- Lower plate of a quadcopter's centre frame; 40 a year. Datum: craft centre, x right, y to the nose.
- Twelve tube clamps stand on it, each 8 along its tube and 30 across, with two M3 screws 23 apart across the tube. Arm clamps: (±44.4, ±64.3) and (±77.1, ±93.8), tubes at 42° to x. Boom clamps: (±38, 0), (±78, 0).
- A 3 g landing loads an outer arm clamp with 227 N and the inner one with 190 N the other way.
- Power board: M3 at 50 × 48 about the centre, live joints 4 above the plate. Lead grip: M3 at x ±7 and ±25, y -103.
- Camera at (0, 79), lens front 5.5 above the plate, 90° view down; damper necks 5.5, at 42 × 26, for 3 mm sheet.
- Lidar at (0, -78): eyes cover 9 × 20 along y; M2 screws 28 apart along y.
- Fingers must reach arm plugs at (±28.8, ±50.3).
- Two coil cables, 4.5 thick, are tied underneath at (±36.6, -101.3) and (±81.1, -64), at 40° to x.

Everything here is a flat pattern of holes, so the plate is routed from 3 mm phenolic laminate, the thickness that the dampers grip. The laminate insulates, which matters with live joints 4 mm above it.

The outline is 182 × 222 mm. Its corners are cut square to the arms, 2 mm beyond the outer clamps.

The worst clamp pulls 227 N through two M3 heads. Each bears on about 16 mm² round a 3.4 mm hole, so the pressure is 227 / 32 = 7 MPa, which the laminate takes without inserts.

The camera looks through a 22 mm hole. A 90° view from 8.5 mm above the lower face needs 17 mm, and the rest allows for sway on the dampers. The lidar has a 22 × 12 mm slot. Four slots of 24 × 16 mm let fingertips in to the arm plugs. Pairs of 5 mm holes, 9 mm apart, take a cable tie round each coil cable.

CAD program (build123d, mm):

```python
"""Bottom plate."""

import math
from build123d import *

M2_CLEAR = 2.4
M3_CLEAR = 3.4
ROTOR_XY = 245
ARM_ANGLE = 42
TUBE_Z = 54  # arms and booms above the floor
PLATE_W, PLATE_L, PLATE_T, PLATE_R = 182, 222, 3, 4
CLAMP_PITCH = 23
LOWER_H = 15
FLOOR_Z = TUBE_Z - LOWER_H
BELLY_Z = FLOOR_Z - PLATE_T
ROOT_CLAMPS = (-270, -226)
PLUG_WINDOW_AT, PLUG_WINDOW = -291, (24, 16)
PLATE_CORNER = -220
BOOM_CLAMPS = (38, 78)
COIL_CABLE_D = 4.5
BELLY_RUN_FROM = (6, -PLATE_L / 2 - 16)
BELLY_RUN_ANGLE = 40
BELLY_RUN_Z = BELLY_Z - COIL_CABLE_D / 2
BELLY_TIES_AT, TIE_HOLE, TIE_HOLE_PITCH = (40, 98), 5, 9
GRIP_Y = -103
GRIP_SCREWS_X = (7, 25)
POWER_PITCH = (50, 48)
DAMPER_NECK = 5.5
CAMERA_Y = 79
CAMERA_DAMPERS = (42, 26)
LENS_WINDOW = 22
LIDAR_PITCH = 28
HEIGHT_LIDAR_Y = -78
LIDAR_WINDOW = (22, 12)


def grid(x_pitch, y_pitch, x=0, y=0):
    """The four corners of a hole pattern about x, y."""
    return [(x + i * x_pitch / 2, y + j * y_pitch / 2) for i, j in CORNERS]


def flat(place):
    """x and y of a place."""
    return place.position.X, place.position.Y


SIDES = (-1, 1)
CORNERS = [(-1, -1), (1, -1), (1, 1), (-1, 1)]
ARMS = [Pos(i * ROTOR_XY, j * ROTOR_XY, TUBE_Z) * Rot(0, 0, a) for (i, j), a in zip(CORNERS, (180 + ARM_ANGLE, -ARM_ANGLE, ARM_ANGLE, 180 - ARM_ANGLE))]
BOOMS = [Pos(0, 0, TUBE_Z) * Rot(0, 0, a) for a in (180, 0)]
BELLY_RUNS = [Pos(s * BELLY_RUN_FROM[0], BELLY_RUN_FROM[1], BELLY_RUN_Z) * Rot(0, 0, a) for s, a in zip(SIDES, (180 - BELLY_RUN_ANGLE, BELLY_RUN_ANGLE))]
BELLY_TIES = [run * Pos(u, 0, 0) for run in BELLY_RUNS for u in BELLY_TIES_AT]
TIE_HOLES = [flat(tie * Pos(0, s * TIE_HOLE_PITCH / 2, 0)) for tie in BELLY_TIES for s in SIDES]
FRAME_CLAMPS = [arm * Pos(u, 0, 0) for arm in ARMS for u in ROOT_CLAMPS] + [boom * Pos(x, 0, 0) for boom in BOOMS for x in BOOM_CLAMPS]
CLAMP_HOLES = [flat(clamp * Pos(0, s * CLAMP_PITCH / 2, 0)) for clamp in FRAME_CLAMPS for s in SIDES]
POWER_HOLES = grid(*POWER_PITCH)
GRIP_HOLES = [(s * x, GRIP_Y) for s in SIDES for x in GRIP_SCREWS_X]
HEIGHT_LIDAR_HOLES = [(0, HEIGHT_LIDAR_Y + s * LIDAR_PITCH / 2) for s in SIDES]


def octagon(width, length, corner, radius):
    """A rectangle whose corners are cut square to the arms, at that place along them."""
    x, y = flat(ARMS[2] * Pos(corner, 0, 0))
    slope = math.tan(math.radians(ARM_ANGLE))
    side, end = (width / 2, y - (width / 2 - x) / slope), (x - (length / 2 - y) * slope, length / 2)
    with BuildSketch() as outline:
        Polygon(*[(i * a, j * b) for i, j in CORNERS for a, b in (side, end)[::i * j]], align=None)
        fillet(outline.vertices(), radius)
    return outline.sketch


def drill(points, d):
    """Holes along z through the piece in hand."""
    with Locations(*points):
        Hole(d / 2)


with BuildPart() as plate:
    with BuildSketch():
        add(octagon(PLATE_W, PLATE_L, PLATE_CORNER, PLATE_R))
        with Locations(*[arm * Pos(PLUG_WINDOW_AT, 0, -TUBE_Z) for arm in ARMS]):  # for the fingers, to each arm's plug
            SlotOverall(*PLUG_WINDOW, rotation=90, mode=Mode.SUBTRACT)
        with Locations((0, HEIGHT_LIDAR_Y)):  # lidar and camera stand on the plate and look through it
            SlotOverall(*LIDAR_WINDOW, rotation=90, mode=Mode.SUBTRACT)
    extrude(amount=PLATE_T)
    drill([(0, CAMERA_Y)], LENS_WINDOW)
    drill(CLAMP_HOLES + POWER_HOLES + GRIP_HOLES, M3_CLEAR)
    drill(grid(*CAMERA_DAMPERS, 0, CAMERA_Y), DAMPER_NECK)
    drill(HEIGHT_LIDAR_HOLES, M2_CLEAR)
    drill(TIE_HOLES, TIE_HOLE)

result = plate.part
```
